The front wheel of a robotic lawn mower runs in a plastic fork, and this is the pin it turns on.

- The fork's cheeks measure 38 mm between their inner faces and 45 mm over the outer ones. Their holes are 6.1 mm.
- The wheel's plastic hub is 37.4 mm long, with a bore of 6.24 mm, and turns on the pin without a bearing.
- Around each hole the cheek offers a flat at least 6 mm in radius.
- Load: up to 30 N downhill, turning slowly for hours a day in wet grass and grit, without grease.
- It must not work its way out, and the wheel must come off for cleaning without pressing or drilling.
- Quantity: 30,000 a year.

Rust would tear the plastic bore, so the pin is stainless 304. At this volume I head it from wire in one blow and roll the groove, which wastes no metal.

The shank is 6 mm. Taken as a single force in the middle of a 41.5 mm span, 30 N gives 30 × 41.5 / 4 = 311 N mm, over 21.2 mm³ about 15 MPa. Strength isn't the limit; the bores fix the diameter.

One end has a head 10 mm across and 2 mm thick, which stays on the cheek's flat. At the other end a groove 5 mm in diameter takes a standard E-clip, so the pin comes out by hand once that is off. Head and groove stand 45.6 mm apart, which leaves 0.6 mm of play over the cheeks, so the clip never squeezes the fork onto the wheel. Beyond the groove 1.85 mm of full shank backs the clip.

CAD program (CadQuery, mm):

```python
"""Caster axle."""

import cadquery as cq

FORK_Y = (19, 22.5)
AXLE_D = 6
AXLE_CLIP_Z = FORK_Y[1] + 0.3
AXLE_CLIP = (5, 11, 0.7)


def tube(bore, d, z0, z1):
    return cq.Workplane("XY", origin=(0, 0, z0)).circle(d / 2).circle(bore / 2).extrude(z1 - z0)


def axle_profile():
    r, end = AXLE_D / 2, AXLE_CLIP_Z
    return [(0, -end - 2), (4.5, -end - 2), (5, -end - 1.5), (5, -end), (r, -end), (r, end + 2.6), (r - 0.4, end + 3), (0, end + 3)]


axle = (
    cq.Workplane("XZ")
    .polyline(axle_profile())
    .close()
    .revolve(360, (0, 0, 0), (0, 1, 0))
    .cut(tube(AXLE_CLIP[0], AXLE_D + 1, AXLE_CLIP_Z, AXLE_CLIP_Z + AXLE_CLIP[2] + 0.05))
)

result = axle
```
